- Carries a small camera's panning yoke inside a clear dome.
- Datum: the dome's centre; x outward, z up; the pan axis is z.
- Mounting disc: face at x = -53.5, M3 threads at z = 18 and -6.
- Pan servo: body 29 x 13 mm, x = -22 to 7, output upward. Its tabs' upper face lies at z = -44.5, with M2 screws from below at x = 10 and -25.
- Yoke: z = -32 to 32. On top a 3 mm pivot runs in a flanged bush, 4.5 mm outside, whose flange needs 1.35 mm with play.
- A shield 28 mm across, 33 to 43.5 mm ahead on the lens, tilts up 45 degrees and pans 45 each way.
- Load: 0.21 kg, servo torque 0.35 N m. Dry air; no glare.
- 120 a year.

Both ends of the yoke need support on one axis, which a single bent channel gives. It is 5052 sheet, 2 mm thick and 24 mm wide, laser-cut and bent with 2 mm inner radii. Black anodising keeps it dull behind the dome.

The lower arm lies on the servo's tabs, and a 29.4 x 13.4 mm window lets the body through. Its M2 threads are cut in the sheet. The upper arm's underside is at z = 33.35, 1.35 mm above the yoke, with a reamed hole for the bush. Two 3.4 mm holes fix the web to the disc.

The lower arm runs to x = 15 to hold the front servo screw. An upper arm of that length would hit the shield at full upward tilt, so it stops at x = 8. The front corners are rounded to 7 mm.

The weight, 2.1 N at 51.5 mm, bends the lower arm at the web to 108 / 16 = 7 MPa. Ten times that, in a knock, is still safe.

The part in FreeCAD (millimetres):

```python
"""Head bracket."""

import FreeCAD as App
import Part
from FreeCAD import Vector

CLEAR = {2: 2.4, 3: 3.4, 4: 4.5, 5: 5.5, 6: 6.6}
BOTH = (-1, 1)


def edges_along(shape, axis):
    """The straight edges that are parallel to the axis."""
    return [e for e in shape.Edges
            if isinstance(e.Curve, Part.Line) and abs(e.tangentAt(e.FirstParameter).dot(axis)) > 0.999]


def channel(width, depth, length):
    """A U of sheet, open toward +x, with the outside of its web on x = 0."""
    outside = Part.makeBox(depth, length, width, Vector(0, -length / 2, -width / 2))
    outside = outside.makeFillet(BEND_R + SHEET, [e for e in edges_along(outside, Vector(0, 1, 0))
                                                  if e.CenterOfMass.x < depth / 2])
    inside = Part.makeBox(depth, length + 2, width - 2 * SHEET, Vector(SHEET, -length / 2 - 1, -width / 2 + SHEET))
    inside = inside.makeFillet(BEND_R, [e for e in edges_along(inside, Vector(0, 1, 0))
                                        if e.CenterOfMass.x < depth / 2])
    return outside.cut(inside)


SEAT_X = 204                                        # the dome's seat
DOME_CENTRE = 4
NOTCH = 4.5
SHEET, BEND_R, DISC_T = 2, 2, 3
SPACER_L = 45
RING_X = SEAT_X - NOTCH
DISC_X = RING_X - SPACER_L - DISC_T                 # the discs' inner faces
HEAD_SEATS = (18, -6)
HEAD_X = SEAT_X + DOME_CENTRE
SERVO_L = 29
SERVO_W = 13
SERVO_NOSE = 7
SERVO_MID = SERVO_NOSE - SERVO_L / 2
SERVO_WINDOW = (SERVO_L + 0.4, SERVO_W + 0.4, 1.6)
SERVO_SEATS = [SERVO_MID + 17.5 * i for i in BOTH]
SERVO_THREAD = 2
HORN_FACE = 12.5
BUSH_D = 4.5
BUSH_FLANGE = 0.75
PIVOT_PLAY = 0.6
YOKE_H = 64
ARM_W, ARM_LOW_FRONT, ARM_TOP_FRONT, ARM_CORNER = 24, 15, 8, 7
ARM_BACK = DISC_X + DISC_T - HEAD_X
ARM_LOW, ARM_TOP = -YOKE_H / 2 - HORN_FACE, YOKE_H / 2 + PIVOT_PLAY + BUSH_FLANGE + SHEET

middle = Vector(ARM_BACK, 0, (ARM_TOP + ARM_LOW) / 2)
bracket = channel(ARM_TOP - ARM_LOW, ARM_LOW_FRONT - ARM_BACK, ARM_W).translated(middle)
bracket = bracket.cut(Part.makeBox(ARM_W, ARM_W + 2, YOKE_H, Vector(ARM_TOP_FRONT, -ARM_W / 2 - 1, 0)))
bracket = bracket.makeFillet(ARM_CORNER, [e for e in edges_along(bracket, Vector(0, 0, 1)) if e.CenterOfMass.x > 0])

window_l, window_w, window_r = SERVO_WINDOW
window = Part.makeBox(window_l, window_w, SHEET + 2,
                      Vector(SERVO_MID - window_l / 2, -window_w / 2, ARM_LOW - 1))
window = window.makeFillet(window_r, edges_along(window, Vector(0, 0, 1)))

holes = [Part.makeCylinder(BUSH_D / 2, SHEET + 2, Vector(0, 0, ARM_TOP - SHEET - 1))]
holes += [Part.makeCylinder(SERVO_THREAD / 2, SHEET + 2, Vector(x, 0, ARM_LOW - 1)) for x in SERVO_SEATS]
holes += [Part.makeCylinder(CLEAR[3] / 2, SHEET + 2, Vector(ARM_BACK - 1, 0, z), Vector(1, 0, 0)) for z in HEAD_SEATS]

result = bracket.cut([window] + holes).removeSplitter()
Part.show(result)
```
